The transformer hangs from four points just under its tank rim. Design the piece at each point, 1,200 a year.

Your datum is the inside corner where the rim's flat underside meets the tank's upright collar; both can be welded to. The rim overhangs 45 mm. A weld seam crosses the collar 60 mm below the rim, and nothing may touch it. Cooling fins reach up to the same level and stand out far past the lug, one of them almost under its centre. Rim bolts with M12 nuts stand 20 mm out from the collar, 52 mm to one side of the lug's centre and 41 mm to the other.

A 12 mm wire rope sling is looped on from below, without shackles, and pulls straight up with 10.75 kN. It may bear on the rim's edge, as the crew fits a guard there. A slack rope mustn't fall off by itself. Past the rim, the rope hangs 55 mm out from the collar. Factor 1.5 against yield.

A rope fitted from below without loose parts asks for a hook that opens downward. One flat plate, 15 mm S355, laser cut, milled and then tumbled, does it. Tumbling only takes off the burr, and would leave the throat's edges sharp enough to cut into the loaded rope. They are therefore milled round at 5 mm on both faces, from the lip round the crown and along the heel to the collar. So tight a bend still halves the strength of a 12 mm rope, from about 80 to 40 kN, but each of its two legs pulls only some 6 kN.

The throat is 20 mm wide, centred 38 mm from the collar. That is inside the rim's 45 mm overhang: the rope leans out round the guard, but the lever at the lug's heel stays short. The crown is 22 mm below the rim and the outer lip reaches down to 44 mm, so a slack rope must drop 22 mm to escape. The fins' tops are 16 mm below the lip, which lets the 12 mm rope in with 4 mm to spare. A rope that slackens further sinks onto the fins and can slide out through the same gap: the lip alone doesn't prevent that. Two 6 mm holes, 18 and 59 mm from the collar and 35 mm below the rim, therefore take a cable tie that the crew pulls tight across the throat, under the rope. The outer hole stays 1 mm clear of the lip's rounding. The tie carries no load, and the crew must still see every rope back against its crown before lifting.

The plate is 54 mm tall at the collar, which leaves 6 mm to the seam. Bending there is 10,750 × 38 / (15 × 54² / 6) = 56 MPa, or 59 MPa with the heel's edges rounded. The rope's lean adds a sideways pull of about 10.75 × 17 / 28 = 6.5 kN, or 8 MPa. The rounding takes 11 mm² off the section over the crown, so shear there is 10,750 / (22 × 15 − 11) = 34 MPa. The sideways pull acts 17 mm below the middle of that section and would bend a straight bar by 6,500 × 17 / (15 × 22² / 6) = 91 MPa; inside the throat's 10 mm curve it is 1.56 times as much, or 142 MPa. With 6,500 / (22 × 15) = 20 MPa of tension that makes 162 MPa for square edges. Rounding the throat's edges raises it to about 190 MPa. The lug alone would be worst 30° round that curve toward the collar, where the upright pull bends it too. The plate is 27 mm deep there and gets (10,750 × 12 + 6,500 × 17) / (15 × 27² / 6) = 131 MPa, 1.88 times as much inside the rounded curve, and 28 MPa of tension: 275 MPa in all. The limit is 237 MPa, so the lug needs the rim's help and must be welded to it along both faces. A strip of the 10 mm thick rim, no wider than the lug, makes that section 38.5 mm deep. Bending is then (10,750 × 15 + 6,500 × 22) / (15 × 38.5² / 6) = 82 MPa, 2.08 times as much inside the curve, and with 19 MPa of tension that makes 190 MPa.

The lug reaches out 70 mm. Its outer top corner is rounded at 26 mm, and the throat's two lower corners at 10 mm. The tip's outer corner is cut off at 45° by 10 mm, and the rounding of the edges runs out there. The nuts clear the plate on both sides.

The part in FreeCAD (millimetres):

```python
"""Lifting lug. Hangs from the corner of collar and rim."""

import FreeCAD as App
import Part
from FreeCAD import Vector

LUG_T = 15
LUG_H = 54
LUG_REACH = 70
LUG_NOSE_R = 26
THROAT_X, THROAT_W, THROAT_DROP, TIP_DROP, TIP_R = 38, 20, 22, 44, 10
TIP_CHAMFER = 10
EDGE_R = 5  # for the rope
TIE_X, TIE_DROP, TIE_D = (18, 59), 35, 6  # holes for a cable tie under the rope


def upright_edges(shape, corners):
    """Edges along Z that stand on the given XY corners."""
    return [e for e in shape.Edges
            if any(e.CenterOfMass.isEqual(Vector(x, y, 0), 1e-4) for x, y in corners)]


throat_left = THROAT_X - THROAT_W / 2
throat_right = THROAT_X + THROAT_W / 2
throat_y = -THROAT_DROP - THROAT_W / 2  # where the round top of the throat begins
z = -LUG_T / 2

sides = Part.makePolygon([
    Vector(throat_right, throat_y, z),
    Vector(throat_right, -TIP_DROP, z),
    Vector(LUG_REACH, -TIP_DROP, z),
    Vector(LUG_REACH, 0, z),
    Vector(0, 0, z),
    Vector(0, -LUG_H, z),
    Vector(throat_left, -LUG_H, z),
    Vector(throat_left, throat_y, z),
])
throat = Part.Arc(
    Vector(throat_left, throat_y, z),
    Vector(THROAT_X, -THROAT_DROP, z),
    Vector(throat_right, throat_y, z),
).toShape()
outline = Part.Face(Part.Wire(sides.Edges + [throat]))
lug = outline.extrude(Vector(0, 0, LUG_T))

lug = lug.makeFillet(LUG_NOSE_R, upright_edges(lug, [(LUG_REACH, 0)]))
heel = (throat_left, -LUG_H)
lip = (throat_right, -TIP_DROP)
lug = lug.makeFillet(TIP_R, upright_edges(lug, [heel, lip]))
lug = lug.makeChamfer(TIP_CHAMFER, upright_edges(lug, [(LUG_REACH, -TIP_DROP)]))

# From the crown, the rounding follows the smooth edge to the collar and to the tip's chamfer
crown = [Part.Vertex(THROAT_X, -THROAT_DROP, side) for side in (z, -z)]
lug = lug.makeFillet(EDGE_R, [e for e in lug.Edges if any(e.distToShape(v)[0] < 1e-4 for v in crown)])

for x in TIE_X:
    lug = lug.cut(Part.makeCylinder(TIE_D / 2, LUG_T, Vector(x, -TIE_DROP, z)))

result = lug
Part.show(result)
```
